- Closes the rear cable box of a robot's base and carries its connections. 300 a year.
- Datum: centre of the box's opening; x to the right seen from outside, y up.
- Opening 206 × 126 mm in a flat face about 248 × 171 mm. Eight M5 threads: x = ±113 and 0, y = ±74 and 0, without the centre. A rubber gasket lies between.
- Main connector at (0, −6.5): body needs 35 × 82 mm; four M4 screws from outside at x = ±16, y = −58 and 45.
- Air fitting, M16, at (45, 48).
- Battery hatch centred at (−67, 0): access 66 × 108 mm; four M4 screws from outside at x = −93 and −41, y = ±60.
- The heavy plug is pushed and pulled by hand. Dust and dripping water must stay out.
- The connector carries 220 V, so the lid must be earthed. The base has an M5 earth screw inside the box, at (82, −49.5).

Everything mounts on one plane, so a flat laser-cut plate is enough; no bends or welded nuts are needed. I choose 4 mm S235 because the connector and hatch screws must hold in the plate itself: 4 mm gives an M4 thread more than five turns. The same thickness keeps the plate stiff when the plug is pulled.

At 246 × 168 mm the lid overlaps the opening by 20 mm at the sides and 21 mm above and below. This gives the gasket a broad land and leaves the lid inside the box's face. The eight fixing holes are Ø5.5 mm.

The hatch opening sits beside the connector's, with a 16.5 mm web between them. The air hole is 16.4 mm, an easy fit for its M16 fitting. Threads are tapped in a jig, and powder coat protects the plate.

Powder coat and rubber part the lid from the base, and its fixing screws are no sure path to earth. So the lid has a Ø5.5 mm hole at (80, 0), with a ring of Ø12 mm left bare on the inside, for an M5 screw, ring terminal, toothed washer and nut. A 2.5 mm² lead joins this to the base's earth screw, with slack so that the lid can be taken off.

CAD program (CadQuery, mm):

```python
"""Base lid."""

import cadquery as cq

CLEARANCE = {3: 3.4, 4: 4.5, 5: 5.5, 6: 6.6, 8: 9, 10: 11, 16: 18}
LID, LID_T = (246, 168), 4
LID_SCREWS = [(y, z) for y in (-113, 0, 113) for z in (-74, 0, 74) if y or z]

SOCKET_AT, SOCKET_WINDOW = (0, -6.5), (35, 82)  # heavy connector, size 16B
SOCKET_SCREWS = [(SOCKET_AT[0] + x, SOCKET_AT[1] + y) for x in (-16, 16) for y in (-51.5, 51.5)]
AIR_IN, AIR_HOLE, HOLE_PLAY = (45, 48), 16, 0.4
EARTH_AT = (80, 0)  # M5 earth screw; a ring of 12 round it is left bare on the inside, z = 0
HATCH_AT, HATCH_WINDOW = (-67, 0), (66, 108)  # on the left half of the lid, seen from outside; the hatch carries the encoders' battery
HATCH_SCREWS = [(x, y) for x in (-26, 26) for y in (-60, 60)]
LID_TAPPED = SOCKET_SCREWS + [(HATCH_AT[0] + x, HATCH_AT[1] + y) for x, y in HATCH_SCREWS]


def rounded_plate(width, height, radius, at=(0, 0)):
    """A plate of the lid's thickness with rounded corners, standing on z = 0."""
    return (
        cq.Workplane("XY")
        .box(width, height, LID_T, centered=(True, True, False))
        .edges("|Z")
        .fillet(radius)
        .translate((*at, 0))
    )


lid = (
    rounded_plate(*LID, 4)
    .cut(rounded_plate(*SOCKET_WINDOW, 3, at=SOCKET_AT))
    .cut(rounded_plate(*HATCH_WINDOW, 4, at=HATCH_AT))
)
lid = lid.cut(
    cq.Workplane("XY")
    .pushPoints(LID_SCREWS + [EARTH_AT])
    .circle(CLEARANCE[5] / 2)
    .extrude(LID_T)
)
lid = lid.cut(
    cq.Workplane("XY")
    .pushPoints([AIR_IN])
    .circle((AIR_HOLE + HOLE_PLAY) / 2)
    .extrude(LID_T)
)
lid = lid.cut(cq.Workplane("XY").pushPoints(LID_TAPPED).circle(2).extrude(LID_T))

result = lid
```
